- Closes the open end of a gripper's oblong air cylinder and stops its piston on the opening stroke.
- Datum: middle of the cylinder; heights from the gripper's underside.
- Housing: flat face at height 5.5, about 96 x 33 mm, with a round-ended mouth 77 x 26 mm above it. Four M4 threads at 82 x 21 mm. Air enters the mouth's right end through a 2.5 mm hole at height 11.5. A switch rail 21.8 mm wide stands 4.2 mm proud of the housing's front, in the middle, and starts at height 5.5.
- Piston: a rib 22 x 6 mm lands in the middle at height 7.5. The rim then stands at 12.5. Two 10 mm bolt heads, at x ±22 and 3.5 mm behind centre, hang down to 8.2.
- Seal: O-ring 54.5 x 2.
- Load: 0.8 MPa on the mouth, 1,486 N; or the rib's 1,189 N.
- The underside stays free of projections. 400 a year, on a robot wrist.

The cover has to seal, so a spigot 25.9 mm wide enters the 26 mm mouth and carries the O-ring in a groove round its side. The ring is squeezed 22%, whatever the bolts do. The spigot ends at height 10.5, 2 mm under the piston's rim, which leaves air a way in.

A dish 20 mm wide takes the spigot's middle down to 7.5. The rib lands there, and the bolt heads hang in it with 0.7 mm to spare.

The plate is 5.5 mm thick. The rib's 1,189 N in the middle, between bolts 82 mm apart, bends it with 21 N m. That is 134 MPa if the spigot is ignored, against a yield of about 240 MPa for 6061-T6. Low-head M4 bolts sit in 3.1 mm counterbores, below the surface.

It is milled from flat bar in two set-ups and clear anodised. The front edge has a shallow relief, 21.8 mm long.

The model, in build123d:

```python
"""Rear cover."""

from build123d import *

SIDES = (1, -1)
FINE_EDGE = 0.3  # chamfer on the spigot's top and on the counterbores
BROKEN_EDGE = 0.2  # chamfer round the underside
BARREL_THICK, BARREL_FRONT = 33, 87
BASE_LONG, BASE_THICK = 94, 5.5
AXIS_Y = -BARREL_THICK / 2
BORE_LONG = 75
BORE_WIDE = 24
BORE_STRAIGHT = BORE_LONG - BORE_WIDE
MOUTH_WIDE = 26
BASE_GLAND = 1.55
BASE_GROOVE = 2.6
BASE_SEAL_Z = 8
RAIL_WIDE = 21.8
BASE_BACK, BASE_CORNER = 0.5, 1.5
BASE_RELIEF = 1.3  # under the switch rail: its depth, and the radius of its ends
SPIGOT_WIDE, SPIGOT_TOP = MOUTH_WIDE - 0.1, 10.5
DISH_WIDE, DISH_Z = 20, 7.5
BASE_PITCH, BASE_HOLE, BASE_SINK, BASE_SINK_DEEP = (82, 21), 4.5, 8, 3.1
BASE_SPOTS = [(s * BASE_PITCH[0] / 2, t * BASE_PITCH[1] / 2) for s in SIDES for t in (s, -s)]
BASE_CHAMFER = (BASE_LONG - BARREL_FRONT) / 2
BASE_HALF = [
    (BARREL_FRONT / 2, AXIS_Y),
    (BASE_LONG / 2, AXIS_Y + BASE_CHAMFER),
    (BASE_LONG / 2, -AXIS_Y - BASE_BACK - BASE_CORNER),
    (BASE_LONG / 2 - BASE_CORNER, -AXIS_Y - BASE_BACK),
]
BASE_OUTLINE = BASE_HALF + [(-x, y) for x, y in reversed(BASE_HALF)]
DOWN = (0, 0, -1)


def on_face(at, looks, sunk=0):
    """A place on a face, or sunk below it, with z out of the face."""
    return Plane(at, z_dir=looks).offset(-sunk).location


def counterbore(d, deep, places, looks, edge=FINE_EDGE):
    """Cuts a flat-bottomed seat with a chamfered mouth at each of the places."""
    hanging = (Align.CENTER, Align.CENTER, Align.MAX)
    with Locations(*[on_face(at, looks) for at in places]):
        Cylinder(d / 2, deep, align=hanging, mode=Mode.SUBTRACT)
        Cone(d / 2, d / 2 + edge, edge, align=hanging, mode=Mode.SUBTRACT)


def oblong(wide, z, y=0):
    """A round-ended outline at height z, parallel to the cylinder's bore."""
    with BuildSketch(Plane((0, y, z)), mode=Mode.PRIVATE) as outline:
        SlotCenterToCenter(BORE_STRAIGHT, wide)
    return outline.sketch


with BuildPart() as cover:
    with BuildSketch():
        Polygon(*BASE_OUTLINE, align=None)
        with Locations((0, AXIS_Y)):
            SlotOverall(RAIL_WIDE, 2 * BASE_RELIEF, mode=Mode.SUBTRACT)
    extrude(amount=BASE_THICK)
    chamfer(cover.edges().group_by(Axis.Z)[0], BROKEN_EDGE)
    # Spigot with its lead-in, O-ring groove and dish
    extrude(oblong(SPIGOT_WIDE, BASE_THICK), SPIGOT_TOP - BASE_THICK)
    chamfer(cover.edges().group_by(Axis.Z)[-1], FINE_EDGE)
    low = BASE_SEAL_Z - BASE_GROOVE / 2
    groove = oblong(MOUTH_WIDE, low) - oblong(MOUTH_WIDE - 2 * BASE_GLAND, low)
    extrude(groove, BASE_GROOVE, mode=Mode.SUBTRACT)
    extrude(oblong(DISH_WIDE, DISH_Z), SPIGOT_TOP - DISH_Z, mode=Mode.SUBTRACT)
    # Holes for DIN 7984 M4 bolts
    with Locations(*BASE_SPOTS):
        Hole(BASE_HOLE / 2)
    counterbore(BASE_SINK, BASE_SINK_DEEP, [(x, y, 0) for x, y in BASE_SPOTS], DOWN)

result = cover.part
```
